Backbone of a centrifuge lid, and the roof over a 15,000 rpm rotor. Datum: rotor axis, x right, y back; z from its underside.

- Lid shell: 4.2 mm screws at (±90.5, −64), (±90.5, 62.5).
- Air guide below: 35 mm throat on the axis; 2.9 mm screws at 85 mm radius, at 30, 150 and 270 degrees.
- Foam seal below: radius 90.7 to 96.
- Lock hooks, 3 × 19 mm, hang through at (±88, −106), with feet on top, inboard.
- Hinge arms, 3 mm thick, rise through at x ±75, y 108 to 135.5. The lid swings 98.5 degrees about y 127, z 13.
- Spring wires, 2 mm, pass at (±59.5, 132).
- Hinge bracket on top: y 99 to 112, x ±67, open over 40 × 6 at y 105.5; outside x ±50 it runs further back.

Air must enter the lid from below, outside the seal. Each hook pulls 15 N. The housing's hollow is 250 wide, y −124 to 140, with rear corners of 59 mm radius. 3,000 yearly.

A roof over a rotor should be steel. This one is 1.5 mm S355 sheet, cut flat, and powder-coated after hooks and bracket are welded on.

The outline is a chain of tangent arcs, 241 mm wide and 256.5 mm long, about 5 mm inside the housing's hollow at the front and sides, and 2.5 mm at the back.

The hooks pull 30 N together, 42 mm ahead of the front shell screws. Across the 218 mm of plate there, that is 30 × 42 / 82 mm³ = 15 MPa, less than a twentieth of the yield stress.

Air enters through eleven slots 5 mm wide, all behind the axis and outside the seal. They give about 1,200 mm², more than the throat's 960 mm², so the slots do not choke it. One lies under the opening in the hinge bracket.

The hook openings are 7.6 × 21 mm, to pass the bends as well. The slots for arms and spring wires run out through the rear edge, so the lid can swing past them.

The model, in CadQuery:

```python
"""Lid plate."""

import math

import cadquery as cq

SIDES = (1, -1)
HINGE_Y = 127
LID_T = 1.5
PLATE = [(55, 137.5), (107, 99), (120.5, 0), (99, -119)]  # ends of its tangent arcs, from the back to the front corner
LID_SCREWS = [(s * 90.5, y) for y in (-64, 62.5) for s in SIDES]
LID_VENTS = [((46, 96.5), (55.5, 91.5)), ((66.5, 84), (73, 79)), ((19.5, 117.5), (44.5, 115)), ((21, 129.5), (48.5, 126))]  # ends of the slots in the right half
VENT_W, VENT_R, MID_VENTS = 5, 106, (118.5, 130)
GUIDE_HOLE_R = 17.5
ARM_X = 75
ARM_Y = (108, 135.5)
LEG_X = 59.5
HOOK_X = 88
HOOK_Y = -106
HOOK_W = 19


def polar(radius, angle):
    return (radius * math.cos(math.radians(angle)), radius * math.sin(math.radians(angle)))


GUIDE_SCREWS = [polar(85, 120 * k + 270) for k in range(3)]


def slot(a, b, width):
    middle = ((a[0] + b[0]) / 2, (a[1] + b[1]) / 2)
    angle = math.degrees(math.atan2(b[1] - a[1], b[0] - a[0]))
    return (
        cq.Workplane("XY")
        .pushPoints([middle])
        .slot2D(math.dist(a, b) + width, width, angle)
        .extrude(LID_T)
    )


def rounded_slots(points, width, height, radius):
    return (
        cq.Workplane("XY")
        .pushPoints(points)
        .rect(width, height)
        .extrude(LID_T)
        .edges("|Z")
        .fillet(radius)
    )


def plate_outline():
    edge = cq.Workplane("XY").moveTo(0, PLATE[0][1]).lineTo(*PLATE[0])
    for end in PLATE[1:]:
        edge = edge.tangentArcPoint(end, relative=False)
    half = edge.lineTo(0, PLATE[-1][1]).close().extrude(LID_T)
    return half.mirror("YZ", union=True).edges("|Z and <Y").fillet(3)


plate = (
    plate_outline()
    .faces(">Z")
    .workplane(origin=(0, 0, 0))
    .hole(2 * GUIDE_HOLE_R)
    .pushPoints(LID_SCREWS)
    .hole(4.5)
    .pushPoints(GUIDE_SCREWS)
    .hole(3.4)
    .pushPoints([(0, y) for y in MID_VENTS])
    .slot2D(12.5 + VENT_W, VENT_W)
    .cutThruAll()
)

for a, b in LID_VENTS:
    for s in SIDES:
        plate = plate.cut(slot((s * a[0], a[1]), (s * b[0], b[1]), VENT_W))

outer, inner = VENT_R + VENT_W / 2, VENT_R - VENT_W / 2
bow = (
    cq.Workplane("XY")
    .moveTo(*polar(outer, 81.5))
    .threePointArc((0, outer), polar(outer, 98.5))
    .tangentArcPoint(polar(inner, 98.5), relative=False)
    .threePointArc((0, inner), polar(inner, 81.5))
    .tangentArcPoint(polar(outer, 81.5), relative=False)
    .close()
    .extrude(LID_T)
)
plate = plate.cut(bow)

plate = plate.cut(rounded_slots([(s * (HOOK_X - 0.9), HOOK_Y) for s in SIDES], 7.6, HOOK_W + 2, 1))
plate = plate.cut(rounded_slots([(s * ARM_X, ARM_Y[0] + 20) for s in SIDES], 8.5, 41, 0.8))
for s in SIDES:
    plate = plate.cut(slot((s * LEG_X, HINGE_Y + 1.5), (s * LEG_X, HINGE_Y + 15), 3.5))

result = plate
```
